- Two of these carry the top lifting handle of a 35 kg underwater vehicle, one under each foot.
- Datum: the mid-line of a rail's outer face. The rail is 20 mm wide, runs fore and aft, and its face is tilted 30° from level, sloping down away from the vehicle's middle.
- The rail takes M5 × 12 button-head screws along its mid-line, at any place. They need 7 mm under their heads.
- Handle foot: flat and level, 36 mm across the vehicle and 26 mm along it, with an M5 screw down through its centre.
- That centre lies 12.3 mm out from the rail's face and 5.4 mm from its mid-line, toward the vehicle's middle.
- Load: half of a 370 N lift, so 185 N straight up.
- The handle comes off now and then, so its thread must last.
- Used wet; four a year.

The rail slopes and the handle foot is level, so the seat is a wedge: 2.8 mm high at one edge and 21.8 mm at the other. Four a year would not pay for a mould, and PETG printed solid is strong enough.

The top is 38 × 28 mm, 1 mm larger than the foot all round. A 6.4 mm hole, 11 mm deep, takes a brass M5 insert, since a thread in the plastic itself would wear out.

A 7 mm flange, 64 × 20 mm, runs along the rail with two 5.5 mm holes 46 mm apart. That keeps the screw heads clear of the wedge and reachable from above.

The lift pulls off the rail with 185 × cos 30° = 160 N, or 80 N a screw. It prints on its rail face, so this pull crosses the layers: at the flange's top the wedge has about 680 mm² beside the insert's hole, so 160 N is 0.24 MPa, which they bear easily. The flange works harder: 80 N, 9 mm out from the wedge, bends its 20 × 7 mm section with 4.4 MPa. That runs along the layers, and is about a tenth of what PETG bears.

CAD program (build123d, mm):

```python
"""Handle seat."""

from functools import cache
from build123d import *

PORT = -1
STARBOARD = 1
SIDES = (PORT, STARBOARD)
CLEAR = {3: 3.4, 4: 4.5, 5: 5.5}
INSERT_L, INSERT_HOLE = 9.5, 6.4  # M5 heat-set insert, 7.1 over its knurl
BREAK = 0.5
HULL_Z = 280
SEAT_R = 117  # from the hull's axis to the rail's inner face
RAIL = 20
RAIL_R = SEAT_R + RAIL
GRIP = 7  # what every bracket has under its screw heads
TOP_RAIL = 30
HANDLE_CENTRES = 140
HANDLE_FOOT = (36, 26)
TOP_HANDLE_Z, SEAT_SCREWS = 412, 46
DOWN = (Align.CENTER, Align.CENTER, Align.MAX)


def radial(angle, x, r):
    """At radius r from the x axis, looking outward."""
    return Rot(-angle, 0, 0) * Pos(x, 0, r)


HULL = Pos(0, 0, HULL_Z)


def on_rail(angle, x):
    """On a rail's outer face, y toward the top of the hull."""
    return HULL * radial(angle, x, RAIL_R) * Rot(0, 0, 180 * (angle > 0))


SEAT_PAD_AT = on_rail(-TOP_RAIL, 0).inverse() * Pos(0, -HANDLE_CENTRES / 2, TOP_HANDLE_Z)


def prism(plane, points, length, mode=Mode.ADD, r=0):
    """Extrudes an outline evenly to both sides of its plane."""
    with BuildSketch(plane) as outline:
        Polygon(*points, align=None)
        if r:
            fillet(outline.vertices(), r)
    extrude(outline.sketch, length / 2, both=True, mode=mode)


def slab(plane, length, width, height, r, mode=Mode.ADD):
    with BuildSketch(plane) as outline:
        RectangleRounded(length, width, r)
    extrude(outline.sketch, height, mode=mode)


def sink(d, depth):
    Cylinder(d / 2, depth, align=DOWN, mode=Mode.SUBTRACT)


def insert_hole(depth=INSERT_L + 1.5):
    sink(INSERT_HOLE, depth)
    Cone(INSERT_HOLE / 2, INSERT_HOLE / 2 + BREAK, BREAK, align=DOWN, mode=Mode.SUBTRACT)


def pad_ends(pad, width):
    return [((p := (pad * Pos(0, side * width / 2)).position).Y, p.Z) for side in SIDES]


@cache
def make_handle_seat():
    outer, inner = pad_ends(SEAT_PAD_AT, HANDLE_FOOT[0] + 2)
    with BuildPart() as seat:
        prism(Plane.YZ, [(outer[0], 0), (inner[0], 0), inner, outer], HANDLE_FOOT[1] + 2)
        slab(Plane.XY, SEAT_SCREWS + 18, RAIL, GRIP, 6)
        with Locations([(side * SEAT_SCREWS / 2, 0, GRIP) for side in SIDES]):
            sink(CLEAR[5], GRIP)
        with Locations(SEAT_PAD_AT):
            insert_hole()
    return seat.part


result = make_handle_seat()
```
